On the sloping front of a sweeper's lid, under a small hood, a depth camera watches the floor ahead. It measures 90 × 25 × 25 mm, weighs 75 g and has two M3 threads in its base, 45 mm apart. The bracket stands on the slope over two 4.5 mm holes, 44 mm apart, through which M4 screws come from inside the lid. From the midpoint between those holes, the middle of the camera's base lies 49 mm down the slope and 14 mm off it, and the base is tilted 29° to the slope, lifting toward the front. The camera's lead comes up through a 16 mm hole 30 mm down the slope. Hood bosses stand 49 mm to each side of the centre. It must hold its aim when the lid slams; 300 are wanted a year.

Two flats at 29° to each other are all the camera needs: a foot on the slope and a seat under its base. One fold in 2 mm mild steel gives both, and laser cutting places the holes and the edge from which the press brake gauges the fold. The fold's angle sets the camera's tilt, and the brake holds it to about 1°.

The bracket is 63 mm wide, 9 mm beyond each camera screw, and stays clear of the hood's bosses. The seat runs about 33 mm from the fold and ends 8 mm past the camera's screws. With a 75 g camera so close to the fold, a slammed lid can't bend it.

The M4 screws come from below, where nobody can hold a nut on top, so the foot has clinch nuts. A 20 × 13 mm window in the seat lets the lead up behind the camera. It lies over only the lower half of the hole in the lid, and steel covers the rest. The gap of about 7 mm is enough for the 4 mm lead, but its plug has to go through before the bracket is screwed down. The piece is tumbled and zinc plated.

The part in FreeCAD (millimetres):

```python
"""Camera bracket. Stands on the shoulder, the lid's front slope, under the hood; the camera's lead goes through its window.
Drawn in its place on the sweeper: x to the right from the middle, y forward from the sweeper's rear, z up from the floor."""

import FreeCAD as App
import Part
from FreeCAD import Vector
from math import cos, radians, sin, tan

LENGTH = 850
SIDES = (-1, 1)  # left, right
WALL = 3  # formed covers
REAR_SEAM = 112
BELT_Z, BELT_FALL = 370, 7  # the belt line at the rear seam, and its fall toward the nose
END_SLOPE = 50  # front and rear shoulder against the belt plane


def belt_z(y):
    return BELT_Z - (y - REAR_SEAM) * tan(radians(BELT_FALL))


def plane(origin, x_dir, z_dir):
    return App.Placement(origin, App.Rotation(x_dir, z_dir.cross(x_dir), z_dir, "ZXY"))


BROW_TILT = END_SLOPE + BELT_FALL
BROW = plane(Vector(0, LENGTH, belt_z(LENGTH)), Vector(-1, 0, 0), Vector(0, sin(radians(BROW_TILT)), cos(radians(BROW_TILT))))  # front shoulder, y up the slope
HOOD_PROFILE = [(775, 396), (866, 346), (868, 338), (842, 290)]  # y, z: root, lip, top and foot of the camera face
HOOD_WALL = 3
CAMERA_H = 25
CAMERA_D = 25
BRACKET_SCREWS = [(s * 22, 88) for s in SIDES]  # on the shoulder
CLEAR = {3: 3.4, 4: 4.5, 5: 5.5, 6: 6.6, 8: 9, 10: 11}  # clearance holes; a hole of the thread's own size is tapped
NUT_HOLE = {3: 4.2, 4: 5.4, 5: 6.4}
SHEET = 2
FACE_WAY = Vector(0, *HOOD_PROFILE[2]) - Vector(0, *HOOD_PROFILE[3])
FACE = plane(Vector(0, *HOOD_PROFILE[2]), Vector(-1, 0, 0), Vector(0, FACE_WAY.z, -FACE_WAY.y))  # the hood's camera face, from its top edge
CAMERA_V, CAMERA_SCREW_X = -4 - CAMERA_H / 2, 22.5
CAMERA_SEAT = plane(FACE.multVec(Vector(0, CAMERA_V - CAMERA_H / 2, -HOOD_WALL - 0.3 - CAMERA_D / 2)), Vector(-1, 0, 0), FACE_WAY)


def on_holes(plane, spots, d, deep=4 * WALL):
    """Drills through a wall at spots of a plane."""
    axis = plane.Rotation.multVec(Vector(0, 0, 1))
    return [Part.makeCylinder(d / 2, deep, plane.multVec(Vector(x, y, -deep / 2)), axis) for x, y in spots]


def window(plane, u0, u1, v0, v1, r=6, deep=4 * WALL):
    """Rounded cutter through a wall at a plane."""
    box = Part.makeBox(u1 - u0, v1 - v0, deep, Vector(u0, v0, -deep / 2))
    corners = [e for e in box.Edges if e.BoundBox.ZLength > deep / 2]
    return box.makeFillet(r, corners).transformed(plane.toMatrix())


def folded(points, t, width):
    """Sheet that lies to the left of points in the YZ plane, with inner radii of one thickness."""
    ways = [(b - a).normalize() for a, b in zip(points, points[1:])]
    left = [Vector(0, -way.z, way.y) for way in ways]
    back = [p + (a + b) * (t / (1 + a.dot(b))) for p, a, b in zip(points, left[:1] + left, left + left[-1:])]
    section = Part.Face(Part.makePolygon(points + back[::-1] + points[:1]))
    section.translate(Vector(-width / 2, 0, 0))
    sheet = section.extrude(Vector(width, 0, 0))
    for i in range(1, len(points) - 1):
        outer, inner = (points[i], back[i]) if ways[i - 1].cross(ways[i]).x > 0 else (back[i], points[i])
        for corner, r in ((outer, 2 * t), (inner, t)):
            bend = [e for e in sheet.Edges if (e.CenterOfMass - corner).Length < 0.001]
            sheet = sheet.makeFillet(r, bend)
    return sheet


def crossing(a, b):
    """Point at x = 0 where two planes that lie along x meet."""
    way = a.Rotation.multVec(Vector(0, 1, 0))
    normal = b.Rotation.multVec(Vector(0, 0, 1))
    return a.Base + way * ((b.Base - a.Base).dot(normal) / way.dot(normal))


brow_top = BROW * App.Placement(Vector(0, 0, SHEET), App.Rotation())
bracket = folded(
    [
        CAMERA_SEAT.multVec(Vector(0, -8, 0)),
        crossing(CAMERA_SEAT, brow_top),
        brow_top.multVec(Vector(0, BRACKET_SCREWS[0][1] + 8, 0)),
    ],
    SHEET,
    2 * (CAMERA_SCREW_X + 9),
)
bracket = bracket.cut(
    [window(CAMERA_SEAT, -10, 10, 8, 21, r=3)]
    + on_holes(CAMERA_SEAT, [(s * CAMERA_SCREW_X, 0) for s in SIDES], CLEAR[3])
    + on_holes(BROW, BRACKET_SCREWS, NUT_HOLE[4])
)

result = bracket
Part.show(result)
```
